- Moves the air of a small battery vacuum robot: about 2 L/s, on very little power.
- Datum: motor axis; heights from the shoulder where the shaft's flat begins.
- Shaft: 2.0 with a flat at 1.5, knurled, 6.8 long above the shoulder. It turns anticlockwise from above.
- Motor: 1.2 mN m at 8,000 rpm.
- Housing: nearest side wall at radius 30.0. The roof is at 8.4 outside radius 25.6 and rises to 11.3 at radius 17.2. The inlet above is 30 across.
- Two screw heads below, 8 off the axis, reach up to −0.6.
- Filtered air, room temperature.
- It must stay on the shaft by itself.
- Yearly quantity: 200,000.

With 8,000 rpm given, diameter sets the pressure. At 55 mm the rim runs at 23 m/s, for a theoretical ceiling of 1.2 × 23² = 635 Pa; the real figure will be far lower. It also leaves 2.5 mm to the nearest wall.

Nine blades curve backward from the direction of rotation, which keeps the torque down on a weak motor. They stand on a flat back plate 1.2 thick and have no upper shroud, so the wheel comes out of a two-part mould. The roof does the shroud's work: blade tops are at 7.6 near the rim, 0.8 below it, and rise to 10.1 under the inlet to catch more air.

ABS is light and stiff enough, since rim stress is about 1,050 × 23² = 0.6 MPa. The hub is 6.2 high, nearly the whole flat. Its D-shaped bore is 0.02 tight; the flat carries the torque and the knurls hold it endwise, without screw or glue. The hub stops on the shoulder.

The part in build123d (millimetres):

```python
"""Impeller."""

from functools import cache
from math import cos, radians, sin, tan
from build123d import *

THIN = 1.4
DRAFT = 1.0
SHAFT_D = 2.0
MOTOR_FLAT, MOTOR_PRESS = 1.5, 0.02  # D-cut motor shafts; their knurls bite 0.1 more, and hold the hubs endwise
VOLUTE_Z1 = 43.0
IMPELLER_D, IMPELLER_Z, IMPELLER_HUB_H = 55.0, 33.2, 6.2
BLADES, BLADE_T, BLADE_R, BLADE_ARC = 9, 1.4, 17.0, (92.0, 12.0)
ADD, CUT, KEEP = Mode.ADD, Mode.SUBTRACT, Mode.INTERSECT
ON_FLOOR = (Align.CENTER, Align.CENTER, Align.MIN)
ORIGIN = [(0, 0)]


def polar(r, angle, centre=(0, 0)):
    return centre[0] + r * cos(radians(angle)), centre[1] + r * sin(radians(angle))


def discs(d, at=ORIGIN):
    with BuildSketch() as s:
        with Locations(*at):
            Circle(d / 2)
    return s.sketch


def rects(w, h, at=ORIGIN, r=0):
    with BuildSketch() as s:
        with Locations(*at):
            RectangleRounded(w, h, r) if r else Rectangle(w, h)
    return s.sketch


def span(x0, x1, y0, y1, r=0):
    return rects(x1 - x0, y1 - y0, [((x0 + x1) / 2, (y0 + y1) / 2)], r)


def outline(*points):
    """A closed outline. (x, y) is a corner, (x, y, r) a rounded one, [x, y] a point that an arc passes between its neighbours."""
    with BuildSketch() as s:
        with BuildLine():
            corners = [k for k, p in enumerate(points) if isinstance(p, tuple)]
            for a, b in zip(corners, corners[1:] + corners[:1]):
                via = points[(a + 1) % len(points)]
                ThreePointArc(points[a][:2], tuple(via), points[b][:2]) if isinstance(via, list) else Line(points[a][:2], points[b][:2])
        make_face()
        for x, y, r in [p for p in points if len(p) == 3]:
            fillet(s.vertices().sort_by_distance((x, y, 0))[0], r)
    return s.sketch


def grown(sketch, by):
    with BuildSketch() as s:
        add(sketch)
        offset(amount=by, kind=Kind.INTERSECTION)
    return s.sketch


def around(sketch, angles):
    return Sketch([f for a in angles for f in (Rot(0, 0, a) * sketch).faces()])


def prism(sketch, z0, z1, mode=ADD, draft=DRAFT, plane=Plane.XY):
    """Extrudes a sketch from z0 to z1; it narrows by the draft on the way."""
    solids = []
    for face in sketch.faces():
        solid = Solid.extrude(face, (0, 0, z1 - z0))
        if draft:
            sides = [f for f in solid.faces() if abs(f.normal_at().Z) < 0.5]
            solid = solid.draft(sides, Plane.XY if z1 > z0 else -Plane.XY, draft)
        solids.append(plane.location * Pos(0, 0, z0) * solid)
    add(solids, mode=mode)


def pins(at, d, z0, z1, mode=ADD, draft=0.0):
    """Round bosses or holes, d across at z0, narrowing by the draft toward z1."""
    h = abs(z1 - z0)
    with Locations(*[Pos(x, y, z0) * Rot(0 if z1 > z0 else 180, 0, 0) for x, y in at]):
        if draft:
            Cone(d / 2, d / 2 - h * tan(radians(draft)), h, align=ON_FLOOR, mode=mode)
        else:
            Cylinder(d / 2, h, align=ON_FLOOR, mode=mode)


def spin(profile, at=ORIGIN, mode=ADD):
    """Revolves a (radius, height) outline about upright axes."""
    solid = Solid.revolve(Plane.XZ * profile.face(), 360, Axis.Z)
    add([Pos(x, y) * solid for x, y in at], mode=mode)


def d_section(tight=0.0):
    """A D-cut motor shaft's section, or the hole that is that much tighter."""
    return discs(SHAFT_D - tight) & span(-SHAFT_D, MOTOR_FLAT - SHAFT_D / 2, -SHAFT_D, SHAFT_D)


def d_bore(z0, z1):
    """A bore for a D-cut motor shaft that enters at z0."""
    prism(d_section(MOTOR_PRESS), z0, z1, CUT, 0)
    prism(grown(d_section(), 0.16), z0, z0 + 0.2, CUT, 45)


@cache
def make_impeller():
    """Origin on the underside of its back plate; nine backward-curved blades."""
    r, tip = IMPELLER_D / 2, VOLUTE_Z1 - THIN - 0.8 - IMPELLER_Z
    side = lambda h, angle: polar(BLADE_R + h, angle, polar(BLADE_R - 1, -62))
    h, (root, end) = BLADE_T / 2, BLADE_ARC
    blade = outline(side(h, root), list(side(h, 60)), side(h, end), side(-h, end), list(side(-h, 60)), side(-h, root))
    with BuildPart() as p:
        prism(around(blade, range(0, 360, 360 // BLADES)), 0.6, tip + 2.6)
        spin(outline((0, 0), (r, 0), (r, tip), (25, tip), (17, tip + 2.5), (14, tip + 2.5), (5, 4), (0, 4)), mode=KEEP)
        pins(ORIGIN, IMPELLER_D, 0, 1.2)
        pins(ORIGIN, 5.6, 0, IMPELLER_HUB_H, draft=3)
        d_bore(0, IMPELLER_HUB_H)
    return p.part


result = make_impeller()
```
